6 kW at 2.45 GHz turns down into the plasma cavity here, from a WR340 waveguide (opening 86.36 x 43.18 mm) into a coaxial line. We need the length of guide in which that happens. Datum: the middle of the opening at mid-length, x along the guide, broad walls level.

Aluminium flanges 10 mm thick have their faces at x ±125, with a tuner on the right and a sliding short on the left. Their windows will be cut to suit the guide's outside. At x 0 an aluminium boss sits on the middle of each broad wall, 85 mm across with a 40 mm bore. Its spigot, 43.9 x 2 mm, must end flush with the wall's inside. One straight probe runs through both bosses.

A bridge holds the flanges, with about 7 kg of tuner, short and coax. Dry air; no joint may leak microwaves. Yearly need: 12.

I saw the guide from WR340 tube in 6063-T6. The tube comes with the right opening, so nothing inside needs machining, and at 12 a year no special section would pay. Its 2 mm wall equals the length of the bosses' spigots, which therefore end flush and leave the inside smooth.

The piece is 250 mm long and runs through both flanges to their faces. The wave then meets no step inside a flange.

A 44 mm hole is milled through both broad walls in one line, because the probe passes through both bosses and would stand crooked if the holes were set separately. The hole leaves 0.05 mm round each spigot for brazing.

Flanges and bosses are aluminium too, so all joints can be brazed, which makes them conduct and closes them to microwaves. Brazing softens the tube, so the assembly is quenched and aged afterwards, then painted on the outside only. The flanges' faces, the bosses' outer faces and bores, and the inside of the guide are masked and stay bare, since paint between bolted faces would break their contact and let microwaves out.

CAD program (FreeCAD, mm):

```python
"""Transition guide. The origin is the brief's datum, but here z runs along the guide, x across it and y up."""

import FreeCAD as App
import Part
from FreeCAD import Vector

FRONT = Vector(0, -1, 0)

GUIDE_A = 86.36
GUIDE_B = 43.18
GUIDE_WALL = 2
GUIDE_R = 2
GUIDE_W, GUIDE_H = GUIDE_A + 2 * GUIDE_WALL, GUIDE_B + 2 * GUIDE_WALL
TRANSITION_L = 250
COAX_PILOT = 44


def slab(width, height, zs, r=0):
    """A box between limits; r rounds the edges along z."""
    box = Part.makeBox(width, height, zs[1] - zs[0], Vector(-width / 2, -height / 2, zs[0]))
    if r:
        box = box.makeFillet(r, [e for e in box.Edges if e.BoundBox.ZLength > 1])
    return box


def guide_tube(zs):
    return slab(GUIDE_W, GUIDE_H, zs, r=GUIDE_R).cut(slab(GUIDE_A, GUIDE_B, zs))


piece = guide_tube((-TRANSITION_L / 2, TRANSITION_L / 2))
piece = piece.cut(Part.makeCylinder(COAX_PILOT / 2, GUIDE_H, Vector(0, GUIDE_H / 2, 0), FRONT))

result = piece
Part.show(result)
```
